Closes the underside and outer end of a welded box beam that holds up a robot. Datum: pedestal centre, x outward, z up from the flange's top.

- Fits between two side plates 88 mm apart, whose lower edges run at z = 0 to x = 345, up to z = 65, and on to x = 780.
- Starts at the flange's edge, x = 130; meets the top plate at z = 125.
- The upright wall at x = 345 takes two M25 × 1.5 connectors at y ±22, z = 34, each 29 mm across flats. They are screwed in from outside.
- The box carries 0.5 kN m of torsion.
- Welded in, then powder coated; 60 a year.

Four separate plates would need three more welds across the box, right where the connectors want a flat wall. One strip with three bends replaces them. It is S235, laser-cut and folded, 88 mm wide to drop between the sides.

The thickness is 4 mm. In torsion the shallow part encloses about 94 × 65 mm, so the shear is 500,000/(2 × 6,110 × 4) = 10 MPa, and strength doesn't settle it. The connectors do: 4 mm gives an M25 × 1.5 thread 2.7 turns, and 3 mm sheet would leave only two.

The bends have a 4 mm inside radius, equal to the thickness. The connector holes lie far enough from them that the hexagons bear on flat metal. They are tapped after welding.

CAD program (build123d, mm):

```python
"""Belly. The stepped underside of the support, between its sides.

x = 0 is the upright wall's outer face, 345 mm out from the pedestal's centre; z = 0 is the flange's top.
"""

from build123d import *

PLATEN_Z = 190  # height of the pedestal's underside, from which SUPPORT_Z and SOCKET_Z count; it cancels out here
FOOT_L = 260
FOOT_T = 15
COLUMN_H = 255
WALL = 6  # column, support and gussets
FLANGE_T = 10
FLANGE_Z = FOOT_T + COLUMN_H
SUPPORT_Z = FLANGE_Z + 2 * FLANGE_T
SUPPORT_W, SUPPORT_H = 100, 125
SUPPORT_X1 = 780
STEP_X, STEP_H = 345, 65
BELLY_T = 4
SOCKET_Y, SOCKET_Z, SOCKET_M = 22, 324, 25  # base connectors, M25 x 1.5
RIGHT = (1, 0, 0)
BACK = (0, 1, 0)
UP = (0, 0, 1)
HANG = (Align.CENTER, Align.CENTER, Align.MAX)
SIDES = (-1, 1)


def spot(x, y, z, up=UP, along=None):
    """A place whose z points along up."""
    return Location(Plane((x, y, z), x_dir=along or (BACK if up[0] else RIGHT), z_dir=up))


def at(x, y, z, up=UP, along=None):
    """A place in the robot."""
    return spot(x, y, z + PLATEN_Z, up, along)


def within(place, places):
    """Places in the robot, as the piece that stands at place has them."""
    return [place.inverse() * other for other in places]


def drill(places, d, deep):
    with Locations(*places):
        Cylinder(d / 2, deep, align=HANG, mode=Mode.SUBTRACT)


def outline(points, plane=Plane.XY, radius=0):
    """A closed outline. A point's third number, or else radius, rounds its corner."""
    with BuildSketch(plane) as sketch:
        Polygon(*[point[:2] for point in points], align=None)
        for x, y, r in [(*point, radius)[:3] for point in points]:
            if r:
                fillet(sketch.vertices().sort_by_distance((x, y, 0))[0], r)
    return sketch.sketch


def folded(points, t, plane, radius=None):
    """The section of a bent sheet: points run along one face, and the metal lies to their left."""
    r = radius or t
    ways = [(Vector(b) - Vector(a)).normalized() for a, b in zip(points, points[1:])]
    near, far = [], []
    for point, a, b in zip(points, ways[:1] + ways, ways + ways[-1:]):
        turn = a.cross(b).Z
        other = Vector(point) + Vector(-a.Y - b.Y, a.X + b.X) * (t / (1 + a.dot(b)))
        radii = (0, 0) if abs(turn) < 1e-6 else (r + t, r) if turn > 0 else (r, r + t)
        near.append((*point, radii[0]))
        far.append((other.X, other.Y, radii[1]))
    return outline(near + far[::-1], plane)


BELLY_AT = at(STEP_X, 0, SUPPORT_Z)
SOCKETS_AT = [at(STEP_X, side * SOCKET_Y, SOCKET_Z, RIGHT) for side in SIDES]

reach = SUPPORT_X1 - STEP_X
with BuildPart() as belly:
    extrude(folded([(FOOT_L / 2 - STEP_X, 0), (0, 0), (0, STEP_H), (reach, STEP_H), (reach, SUPPORT_H)], BELLY_T, Plane.XZ), SUPPORT_W / 2 - WALL, both=True)
    drill(within(BELLY_AT, SOCKETS_AT), SOCKET_M, BELLY_T)

result = belly.part
```
